The rim of a temperature-controlled aluminium plate, 126 x 85 x 10 mm with R3 corners, needs insulating against room air at 25 °C; the plate runs from 0 to 100 °C. Two equal pieces cover it, 2,000 a year. Leads and an earth screw leave the plate's two long sides within 16 mm of the middle. Measured from the plate's underside, a rubber skirt starts at 7.6 mm on the rim and falls to 7.4 mm at 4 mm out; the joint below the plate should be covered as well. Plate and insulation orbit with a radius of 1 mm inside an opening of 139 x 103 mm on the same centre, and must not touch it.

The gap decides the thickness. Beside the short edges there is 69.5 - 63 - 1 = 5.5 mm, so 4 mm of insulation leaves 1.5 mm running clearance.

Closed-cell silicone foam stands 100 °C and takes up no water. Each piece is a flat C, cut on a steel-rule die to the plate's own outline, so it wraps a short edge and both corners without being bent. The two Cs stop 16 mm from the middle, which leaves 32 mm free for leads and the earth screw on either long side.

The foam is 8 mm high. Set just under the skirt, it reaches about 0.6 mm below the plate and covers the joint there.

It slows condensation but does not end it. With 0.06 W/m K in the foam and 8 W/m²K outside, a 0 °C plate gives an outer face near 9 °C, which can still sweat above about 35% humidity.

The part in OpenSCAD (millimetres):

```openscad
// Edge foam. One of two halves that slow condensation at the cold plate's edge; the leads leave between them.
// z = 0 is the foam's underside, about 0.6 mm below the plate's underside.

$fn = 96;

PLATE_R = 3;
EDGE_FOAM_T = 4;
EDGE_FOAM_H = 8;
LEAD_GAP = 32;
BLOCK_D = 85;
LEDGE_W = 126;

module plate_outline(grow = 0) {
    offset(r = PLATE_R + grow)
        square([LEDGE_W - 2 * PLATE_R, BLOCK_D - 2 * PLATE_R], center = true);
}

module foam() {
    linear_extrude(height = EDGE_FOAM_H)
        intersection() {
            difference() {
                plate_outline(EDGE_FOAM_T);
                plate_outline();
            }
            translate([LEAD_GAP / 2, -BLOCK_D])
                square([LEDGE_W, 2 * BLOCK_D]);
        }
}

foam();
```
